- Presses a row of six copper jaws onto a breaker's terminal and the cradle's blade.
- Datum: x from the cluster's middle, y back from the pole's rear face, z from the terminal's middle.
- Jaws: 8 mm thick, at x ±7.5, ±22.5 and ±37.5. Their flat backs lie at z 32, y 0.2 to 37.8.
- Each jaw rocks by itself on the terminal at y 11; the blade lifts its nose, at y 48, by 1.5 mm.
- Wanted: about 100 N on each jaw's back near y 24 with the blade in, and some force without it.
- Room: a moulded holder's wall faces the jaws at z 36, falling to 35.6 at its floor, y 38. The cavity is 88 mm wide, and the pole's rear face shuts it at y 0.
- Warm from 2500 A in the jaws; never serviced.
- 42,000 a year.

Only 4 mm is free behind the jaws, too little for coils, so the spring is a bowed strip that bears on the holder's wall at both ends and on the jaws in between. Stainless 301 has the strength and needs no plating. A progressive die makes it from strip.

Five slots, 3 mm wide and open at the far end, leave six tongues, so each jaw follows the blade by itself. The uncut band at the near end keeps them one piece to fit. The die's 3 mm pilot hole stays in it.

The strip is 0.8 mm thick. A 12 mm tongue on a 36.8 mm span gives about 110 N/mm at the bow. It is 0.4 mm compressed when fitted, and the blade adds 1.5 x 13 / 37 = 0.5 mm, so it presses with about 100 N. The stress is then 100 x 23.5 x 13.3 / 36.8 / 1.28 = 660 N/mm², which spring-hard 301 bears.

At 85 mm wide it has room in the cavity, whose ends keep it in place.

The part in build123d (millimetres):

```python
"""Jaw spring. A bowed comb, one tongue a jaw, drawn 0.4 into the jaws that it presses."""

from math import atan2, cos, degrees, dist, radians, sin
from build123d import *

def polar(centre, radius, angle):
    return (centre[0] + radius * cos(radians(angle)), centre[1] + radius * sin(radians(angle)))


def heading(a, b):
    return degrees(atan2(b[1] - a[1], b[0] - a[0]))


JAW_X, JAW_SPRING_BOW = [15 * k - 37.5 for k in range(6)], [(0.5, 35.55), (24, 31.75), (37.3, 35.2)]
JAW_SPRING_W = 85
JAW_SPRING_T = 0.8


def outline(*corners):
    """A polygon; a corner's third figure is its radius."""
    with BuildSketch() as sketch:
        area = sum(a[0] * b[1] - b[0] * a[1] for a, b in zip(corners, corners[1:] + corners[:1]))
        Polygon(*[c[:2] for c in (corners if area > 0 else corners[::-1])], align=None)
        for radius in sorted({c[2] for c in corners if len(c) > 2}):
            fillet([v for v in sketch.vertices() if any(dist((v.X, v.Y), c[:2]) < 1e-6 for c in corners if c[2:] == (radius,))], radius)
    return sketch.sketch


def rect(u0, u1, v0, v1, radius=0):
    with BuildSketch() as sketch, Locations(((u0 + u1) / 2, (v0 + v1) / 2)):
        if radius:
            RectangleRounded(abs(u1 - u0), abs(v1 - v0), radius)
        else:
            Rectangle(abs(u1 - u0), abs(v1 - v0))
    return sketch.sketch


def profile(*shapes, less=(), within=None):
    with BuildSketch() as sketch:
        for shape in shapes:
            add(shape)
        for shape in less:
            add(shape, mode=Mode.SUBTRACT)
        if within:
            add(within, mode=Mode.INTERSECT)
    return sketch.sketch


def bent(thickness, *path, radius=None):
    """The section of a strip along its middle line, with an inner radius of one thickness unless given."""
    radius = radius or thickness
    ways = [heading(a, b) for a, b in zip(path, path[1:])]
    sides = {1: [], -1: []}
    for point, before, after in zip(path, ways[:1] + ways, ways + ways[-1:]):
        turn = (after - before + 180) % 360 - 180
        for hand, corners in sides.items():
            corner = polar(point, thickness / 2 / cos(radians(turn / 2)), before + turn / 2 + 90 * hand)
            corners.append((*corner, radius + thickness * (turn * hand < 0)) if abs(turn) > 1e-6 else corner)
    return outline(*sides[-1], *sides[1][::-1])


def prism(sketch, start, end, axis="z", draft=0):
    """The sketch drawn out along an axis, narrowing toward its end. It lies in (y, z), (x, z) or (x, y)."""
    plane, sense = {"x": (Plane.YZ, 1), "y": (Plane.XZ, -1), "z": (Plane.XY, 1)}[axis]
    solid = extrude(sketch, amount=abs(end - start), dir=(0, 0, 1), taper=draft, clean=False, mode=Mode.PRIVATE)
    if sense * (end - start) < 0:
        solid = solid.mirror(Plane.XY)
    return solid.move(plane.offset(sense * start).location)


def pad(sketch, start, end, axis="z", draft=0):
    add(prism(sketch, start, end, axis, draft))


def cut(sketch, start, end, axis="z", draft=0):
    add(prism(sketch, start, end, axis, draft), mode=Mode.SUBTRACT)


with BuildPart() as part:
    pad(bent(JAW_SPRING_T, *JAW_SPRING_BOW, radius=10), -JAW_SPRING_W / 2, JAW_SPRING_W / 2, "x")
    cut(profile(*[rect(x - 9, x - 6, 8, 44, 1) for x in JAW_X[1:]]), 28, 38)
    lean = heading(*JAW_SPRING_BOW[:2])
    with Locations((JAW_X[2], *polar(JAW_SPRING_BOW[0], 4, lean))):
        Cylinder(1.5, 4, rotation=(lean, 0, 0), mode=Mode.SUBTRACT)  # the die's pilot hole

result = part.part
```
